A glider's pole swings on a bolt through a plastic fork, and the bolt is also the bearing journal. Distances run from the underside of its head.

- Fork: 37.8 mm wide over two 4 mm cheeks, with holes for M8.
- The pole's nylon bushes, bore 8.3 mm, can lie anywhere from 4 to 33.8 mm and must never turn on thread.
- Beyond the fork come a 1.6 mm washer and a 9.2 mm lock nut, M8 × 1.25.
- The end may stand at most 8 mm past the nut.
- The head is within a child's reach and must be smooth.
- Pole load is 808 N, and 1,210 N in test.
- Outdoors.
- 40,000 a year.

The stack fixes where thread may start. It must begin after 33.8 mm, where the bushes end, and before 39.4 mm, where the nut sits. A standard 50 mm hexagon bolt has 22 mm of thread, which starts at 28 mm and would file the bush away. A standard 60 mm one starts late enough but sticks out 11 mm. So I make a special: 50 mm long with 13 mm of thread, plain up to 37 mm, ending 1.4 mm past the nut.

At 40,000 a year it is cold-headed from C10C wire, with the thread rolled. Soft steel will do: 1,210 N in double shear is 605 / 50 = 12 MPa. Bending is harder on it: each bush, 7 mm long, pulls about 6 mm inward of the middle of its cheek, and 605 × 6 / 50 = 73 MPa, still far below the 200 MPa or so at which C10C yields. The head is a low dome, 14 mm across and 4.4 mm high, with a 5 mm hexagon socket and no corners to catch skin. Zinc plating slows rust on the journal.

CAD program (FreeCAD, mm):

```python
"""Bolt M8x50."""

import math

import FreeCAD as App
import Part
from FreeCAD import Vector

THREADS = {6: (10.5, 4, 2, 10, {"lock": 7, "plain": 5.2}), 8: (14, 5, 2.6, 13, {"lock": 9.2, "plain": 6.8, "thin": 4})}
m = 8
length = 50

head, socket, depth = THREADS[m][:3]
rim = Vector(head / 2, 0, 0.08 * m)
top = Vector(0.35 * m + 0.5, 0, 0.55 * m)
outline = Part.makePolygon([
    top,
    Vector(0, 0, 0.55 * m),
    Vector(0, 0, -length),
    Vector(m / 2 - 0.6, 0, -length),
    Vector(m / 2, 0, 0.6 - length),
    Vector(m / 2, 0, 0),
    Vector(head / 2, 0, 0),
    rim,
])

# Domed head, radius 0.8 * m
radius = 0.8 * m
chord = top - rim
sagitta = radius - math.sqrt(radius**2 - (chord.Length / 2) ** 2)
outward = Vector(chord.z, 0, -chord.x).normalize()
dome = Part.Arc(rim, (rim + top) * 0.5 + outward * sagitta, top).toShape()

profile = Part.Face(Part.Wire(outline.Edges + [dome]))
part = profile.revolve(Vector(0, 0, 0), Vector(0, 0, 1), 360)

corner = socket / 2 / math.cos(math.pi / 6)
points = [
    Vector(corner * math.cos(i * math.pi / 3), corner * math.sin(i * math.pi / 3), 0.55 * m) for i in range(6)
]
hexagon = Part.Face(Part.makePolygon(points + [points[0]])).extrude(Vector(0, 0, -depth))

result = part.cut(hexagon)
Part.show(result)
```
